- Middle housing of an electric gripper. Heights count from the robot's tool face; x is the jaws' way.
- Lid at 8.5 mm and head at 68 mm: each enters with a rim of 46.9 × 35.9 mm, corners 7.95 mm, sealed by a 1 mm O-ring cord. Each has two M3 screws at x = ±27 mm.
- Head's outline: 63 mm round, with flats parallel to x, 44 mm apart, their edges rounded at 10 mm.
- Inside: a 32 mm motor, and a 45 × 34 mm board.
- Robot side: two lugs, on the same sides as the flats, 30 mm wide, inner faces 25 mm from the axis with edges rounded at 2.2 mm, up to 16.5 mm. Each has two M3 screws at x = ±7.3 mm, height 12.5 mm.
- M8 × 1 cable gland on −x at 27 mm, face 30.5 mm from the axis; 4 mm lamp on +x at 37 mm.
- Carries 2 kg at 120 mm. IP54 inside. 1,000 a year.

Lid and head have the same rim, so one room, 47 × 36 mm, is milled straight through. The motor has 2 mm a side in it.

The outside is turned to 63 mm from 65 mm bar. Flats 44 mm apart are milled from 46 mm up, to meet the head, and leave 4 mm of wall beside the room. Below, they run out in a smooth curve until 27 mm. The body thus stays round and thick where the lugs hold it. Behind each lug's notch 6.95 mm of metal remains, over twice the diameter of the M3 screws that carry the load.

Both ends have a step round the room, 0.75 mm deep, in which the 1 mm cord is squeezed by a quarter. The M3 threads at x = ±27 mm are 8 mm deep, in walls 8 mm thick. A 13 mm spot face gives the gland a flat seat.

The four M3 threads for the lugs' screws run through into the room. Dry, they would be a way in for water, past both O-rings, and IP54 would not be assured. So these screws go in with thread sealant, and get it afresh each time the gripper has been off its lugs.

6061, anodised.

The part in build123d (millimetres):

```python
"""Gripper body."""

import math
from build123d import *

PITCH = {2.5: 0.45, 3: 0.5, 4: 0.7, 6: 1, 8: 1.25}
THREAD_DEPTH = {2.5: 6, 3: 8}
FITTING = 8  # M8 x 1, of the cable gland
CORD_GROOVE = (1.4, 0.75)
UP = (0, 0, 1)
DOWN = (0, 0, -1)
AHEAD = (1, 0, 0)
BEHIND = (-1, 0, 0)
GRIPPER, GRIPPER_FLATS, GRIPPER_CORNER, WAIST = 63, 44, 10, (27, 46)
LID_TOP = 8.5
EAR_TOP = 16.5
BODY_TOP = 68
EAR_WIDTH = 30
EAR_INSIDE = 25
EAR_SCREWS = 7.3
EAR_SCREW_Z = 12.5
BODY_ROOM = (47, 36, 8)
BODY_SCREWS = 27
LEAD_Z, LAMP_Z, LAMP, SLEEVE_FACE, SLEEVE_SPOT, NOTCH_TOP = 27, 37, 4, 30.5, 13, EAR_TOP + 0.2
PLAY = 0.05


def rod(diameter, z0, z1):
    return Solid.make_cylinder(diameter / 2, abs(z1 - z0), Plane.XY.offset(min(z0, z1)))


def rods(points, diameter, z0, z1, plane=Plane.XY):
    return [plane.location * Pos(x, y) * rod(diameter, z0, z1) for x, y in points]


def tapped(points, size, depth, plane):
    """Blind threads into a face, each with the run-out of its tap drill."""
    hole = rod(size, 0.5, -depth).fuse(rod(size - PITCH[size], 0, -depth - 3 * PITCH[size]))
    return [plane.location * Pos(x, y) * hole for x, y in points]


def rounded_outline(corners, inset=0):
    """A face through corners (x, y, radius), drawn in by inset."""
    with BuildSketch() as outline:
        with BuildLine():
            Polyline([c[:2] for c in corners], close=True)
        make_face()
        for x, y, radius in corners:
            if radius:
                fillet(outline.vertices().sort_by_distance((x, y, 0))[0], radius)
        if inset:
            offset(amount=-inset, kind=Kind.INTERSECTION)
    return outline.face()


def room_outline(inset=0):
    with BuildSketch() as outline:
        RectangleRounded(BODY_ROOM[0] - 2 * inset, BODY_ROOM[1] - 2 * inset, BODY_ROOM[2] - inset)
    return outline.face()


BODY_SCREW_POINTS = ((BODY_SCREWS, 0), (-BODY_SCREWS, 0))
EAR_SCREW_POINTS = ((EAR_SCREWS, 0), (-EAR_SCREWS, 0))
EAR_PLANES = [Plane((0, 0, EAR_SCREW_Z), AHEAD, (0, side, 0)) for side in (1, -1)]
LEAD_PLANE, LAMP_PLANE = Plane((-SLEEVE_FACE, 0, LEAD_Z), UP, BEHIND), Plane((GRIPPER / 2, 0, LAMP_Z), UP, AHEAD)
BOTH_JAWS = (Rot(0, 0, 0), Rot(0, 0, 180))


def ear_outline(play=0):
    x, y = EAR_WIDTH / 2 + play, EAR_INSIDE - play
    return rounded_outline(((-x, y, 2.2), (x, y, 2.2), (x, 40, 0), (-x, 40, 0)))


def corner_centre(half):
    """The centre of the rounded edge between the round body and a flat."""
    y = half - GRIPPER_CORNER
    return math.sqrt((GRIPPER / 2 - GRIPPER_CORNER + 0.2) ** 2 - y**2), y


def flat_outline(half):
    """What is taken off one side of the round body to leave a flat with rounded edges."""
    x, y = corner_centre(half)
    grow = 1 + GRIPPER_CORNER / math.hypot(x, y)
    with BuildSketch() as outline:
        with BuildLine():
            TangentArc((-x, half), (-x * grow, y * grow), tangent=(-1, 0))
            Line((-x, half), (x, half))
            TangentArc((x, half), (x * grow, y * grow), tangent=(1, 0))
            Polyline((x * grow, y * grow), (36, 40), (-36, 40), (-x * grow, y * grow))
        make_face()
    return outline.face()


def waist_at(share):
    """Half width and height of the flat, so far along the S in which it runs out into the round."""
    rise = (1 - math.cos(share * 2.6)) / (1 - math.cos(2.6))
    return GRIPPER_FLATS / 2 + ((GRIPPER - GRIPPER_FLATS) / 2 + 0.1) * rise, WAIST[1] + (WAIST[0] - WAIST[1]) * share


def waist_cut():
    return Solid.make_loft([Pos(0, 0, z) * flat_outline(half).outer_wire() for half, z in (waist_at(k / 8) for k in range(9))])


with BuildPart() as body:
    add(rod(GRIPPER, LID_TOP, BODY_TOP))
    for side in BOTH_JAWS:
        extrude(side * Pos(0, 0, WAIST[1]) * flat_outline(GRIPPER_FLATS / 2), BODY_TOP, UP, mode=Mode.SUBTRACT)
        add(side * waist_cut(), mode=Mode.SUBTRACT)
        extrude(side * ear_outline(PLAY), NOTCH_TOP, UP, mode=Mode.SUBTRACT)
    extrude(room_outline(), BODY_TOP, UP, mode=Mode.SUBTRACT)
    for face in (Plane.XY.offset(BODY_TOP), Plane((0, 0, LID_TOP), AHEAD, DOWN)):
        add(tapped(BODY_SCREW_POINTS, 3, THREAD_DEPTH[3], face), mode=Mode.SUBTRACT)
        extrude(face * room_outline(PLAY - CORD_GROOVE[0]), CORD_GROOVE[1], -face.z_dir, mode=Mode.SUBTRACT)
    for plane in EAR_PLANES:
        add(rods(EAR_SCREW_POINTS, 3, 0, EAR_INSIDE, plane), mode=Mode.SUBTRACT)  # open to the room: screws go in with thread sealant
    add([LEAD_PLANE.location * rod(FITTING, 0, -12), LEAD_PLANE.location * rod(SLEEVE_SPOT, 0, 5), LAMP_PLANE.location * rod(LAMP, 1, -12)],
        mode=Mode.SUBTRACT)

result = body.part
```
